- Front end of a cylinder's lock housing: guides the rod, keeps dirt out and meets the machine.
- Datum: the housing's front face, outward positive.
- Housing: 65 square aluminium extrusion, fluted so that 6.2 mm round switches pass at x ±28, y ±12. Bore 47, 8.3 deep. Four M4 threads at x ±11, y ±26.5.
- Four screw heads, 13 across on a 46.5 square, stand 4.5 out of the housing. The machine's M8 screws go into them; the machine must clamp this plate, not the heads.
- Machine's locating hole: for pilot 40 d11, at least 10 deep.
- Rod 20, with bush 23x15 and wiper 20x28x4/6.5.
- Dusty plant. 6,000 a year.

The plate shares the housing's outline, so I slice it from the same extrusion in 6061-T6 and turn the round parts. The flutes for the switches come with the section.

The flange is 5 thick. That puts the screw heads 0.5 below its face, and the machine clamps the plate. The heads pass through 13.5 holes. Four countersunk M4 screws hold the plate to the housing.

A register of 46.96, 8 long, centres the plate in the housing. The bush is pressed in from that end, with its seat cut in the same chucking, so the rod runs true to the housing.

Outside, a pilot of 39.9 stands 10 out and makes room for the wiper. The wiper's foot snaps into a groove 28 across, and a 26 mm mouth lets its lip reach the open end, where it scrapes dirt off. The plate is anodised.

CAD program (CadQuery, mm):

```python
"""Front plate."""

import cadquery as cq

SQUARE = 65
BOLT_SQUARE = 46.5
PILOT_D = 39.9
HALF = SQUARE / 2
EDGE = 0.3
CORNER_R, RIB_HALF, FLUTE_EDGE = 8, 9.3, 17
FLUTE_FLOOR, FLUTE_FROM, FLUTE_TO, FLUTE_R = 24.5, 8, 14.9, 3.3  # clears the sensor slot all round
HEAD_HOLE = 13.5
ROD_HOLE = 20.6
BUSH_D, BUSH_L = 23, 15  # ISO 3547 wrapped bush, as pressed into its H7 seat
PLATE_T = 5
FRONT_PILOT_L = 10
REGISTER_D = 47
REGISTER_L = 8
PLATE_SCREWS = [(x, y) for x in (-11, 11) for y in (-26.5, 26.5)]
PLATE_HOLE = 4.5
PLATE_SINK = 9.2
WIPER_GROOVE, WIPER_MOUTH = (28, 8.5, 12.5), 26
CORNERS = [(x * BOLT_SQUARE / 2, y * BOLT_SQUARE / 2) for x, y in ((1, 1), (-1, 1), (-1, -1), (1, -1))]
BEVEL = 0.5


def cylinder(d, start, end):
    """A cylinder about z between two heights."""
    return cq.Workplane("XY", origin=(0, 0, start)).circle(d / 2).extrude(end - start)


def body_outline():
    """Rounded square with two flutes a side, through which sensors slide into the barrel."""
    flute = [(HALF, RIB_HALF, 1.5), (FLUTE_FLOOR, FLUTE_FROM, FLUTE_R), (FLUTE_FLOOR, FLUTE_TO, FLUTE_R), (HALF, FLUTE_EDGE, 5.5)]
    side = [(HALF, -HALF, CORNER_R), *[(x, -y, r) for x, y, r in flute[::-1]], *flute, (HALF, HALF, CORNER_R)]
    corners = side + [(-x, y, r) for x, y, r in side[::-1]]
    points = [(x, y) for x, y, r in corners]
    outline = cq.Sketch().polygon([*points, points[0]])
    for x, y, r in corners:
        outline = outline.vertices(cq.selectors.NearestToPointSelector((x, y, 0))).fillet(r).reset()
    return outline


plate = cq.Workplane("XY").placeSketch(body_outline()).extrude(PLATE_T)
plate = plate.faces(">Z").edges().chamfer(EDGE)

front_pilot = cylinder(PILOT_D, PLATE_T, PLATE_T + FRONT_PILOT_L).faces(">Z").edges().chamfer(BEVEL)
register = cylinder(REGISTER_D - 0.04, -REGISTER_L, 0).faces("<Z").edges().chamfer(BEVEL)
plate = plate.union(front_pilot).union(register)

plate = (
    plate.cut(cylinder(ROD_HOLE, -REGISTER_L, PLATE_T + FRONT_PILOT_L))
    .cut(cylinder(BUSH_D, -REGISTER_L, BUSH_L - REGISTER_L))
    .cut(cylinder(*WIPER_GROOVE))
    .cut(cylinder(WIPER_MOUTH, WIPER_GROOVE[2], PLATE_T + FRONT_PILOT_L))
)

plate = (
    plate.copyWorkplane(cq.Workplane("XY", origin=(0, 0, PLATE_T)))
    .pushPoints(CORNERS)
    .cskHole(HEAD_HOLE, HEAD_HOLE + 2 * EDGE, 90)
)
plate = (
    plate.copyWorkplane(cq.Workplane("XY", origin=(0, 0, PLATE_T)))
    .pushPoints(PLATE_SCREWS)
    .cskHole(PLATE_HOLE, PLATE_SINK, 90)
)

result = plate
```
